In a vacuum chamber a 150 W lamp bakes samples on a tray below it. The heat it sends upward should go to the tray and not into the lid.

- Datum: the lid's underside, above the middle of the tray; x along the lamp, y to the rear, z up.
- The lamp burns in a quartz tube 18 mm across, with its axis at z = -17. In the chamber the tube runs from x = -60 to 54. Nothing may touch it.
- The lid has M3 threads at x = ±35, y = 0. Button heads are 1.7 mm high.
- A gas baffle, 52 mm across and 1 mm thick, lies against the lid at y = 36. Its holes fill the middle 27 mm, and the gas must flow down freely.
- The tray is at z = -60 and reaches 150 °C; the lid stays below 70 °C.
- Clean vacuum with oxygen radicals: no paint or plating.
- Make 60 a year.

Bare aluminium reflects infrared well and needs no coating, so a folded trough of 0.8 mm 5052 does the job. It is cut by laser, bent twice and washed.

The trough is 100 mm long and covers most of the tube. Its back is 16 mm wide, which lets it lie flat on the lid and pass the baffle's edge by 1.2 mm. From there the flanks spread to 32 mm at a depth of 14 mm. The rim ends about 3 mm above the lamp's axis. It catches some 160° of the lamp's 360° and leaves the direct way down to the tray open.

The flanks stay 5.6 mm off the quartz, and the screw heads 5.5 mm. At the rear the rim ends at y = 16, nearly 7 mm before the baffle's first holes, so the gas passes beside it.

Two 3.4 mm holes take the screws.

The part in build123d (millimetres):

```python
"""Reflector."""

from build123d import *

RIGHT = (1, 0, 0)
BACK = (0, 1, 0)
UP = (0, 0, 1)
DOWN = (0, 0, -1)
RISES = (Align.CENTER, Align.CENTER, Align.MIN)
CUT = Mode.SUBTRACT
SIDES = (-1, 1)
CLEAR = {2: 2.2, 3: 3.4, 4: 4.5, 5: 5.5, 6: 6.6, 8: 9}
REFLECTOR_L, REFLECTOR_T, REFLECTOR_SCREW = 100, 0.8, 35
REFLECTOR_BACK, REFLECTOR_W, REFLECTOR_H = 16, 32, 14


def at(point, way=UP, across=None):
    """A place whose z axis points along way and whose x axis points along across."""
    return Location(Plane(point, across or (BACK if abs(tuple(way)[0]) > 0.9 else RIGHT), way))


def boss(points, way, d, length, mode=Mode.ADD):
    with Locations(*[at(p, way) for p in points]):
        Cylinder(d / 2, length, align=RISES, mode=mode)


def drill(points, way, d, depth):
    boss(points, way, d, depth, CUT)


def folded(plane, points, t, radius=None):
    """The section of bent sheet: one face runs through points and the metal lies to its left; the inside radius is t unless given."""
    radius = radius or t
    face = [Vector(*p) for p in points]
    ways = [(b - a).normalized() for a, b in zip(face, face[1:])]
    lefts = [Vector(-w.Y, w.X) for w in (ways[0], *ways, ways[-1])]
    back = [p + (a + b) * (t / (1 + a.dot(b))) for p, a, b in zip(face, lefts, lefts[1:])]
    with BuildSketch(plane) as section:
        Polygon(*face, *back[::-1], align=None)
        for k in range(1, len(face) - 1):
            outer, inner = (face[k], back[k]) if ways[k - 1].cross(ways[k]).Z > 0 else (back[k], face[k])
            fillet(section.vertices().sort_by_distance(inner)[0], radius)
            fillet(section.vertices().sort_by_distance(outer)[0], radius + t)
    return section.sketch


section = [(REFLECTOR_W / 2, -REFLECTOR_H), (REFLECTOR_BACK / 2, 0), (-REFLECTOR_BACK / 2, 0), (-REFLECTOR_W / 2, -REFLECTOR_H)]
with BuildPart() as reflector:
    extrude(folded(Plane.YZ, section, REFLECTOR_T), amount=REFLECTOR_L / 2, both=True)
    drill([(s * REFLECTOR_SCREW, 0, 0) for s in SIDES], DOWN, CLEAR[3], REFLECTOR_T)

result = reflector.part
```
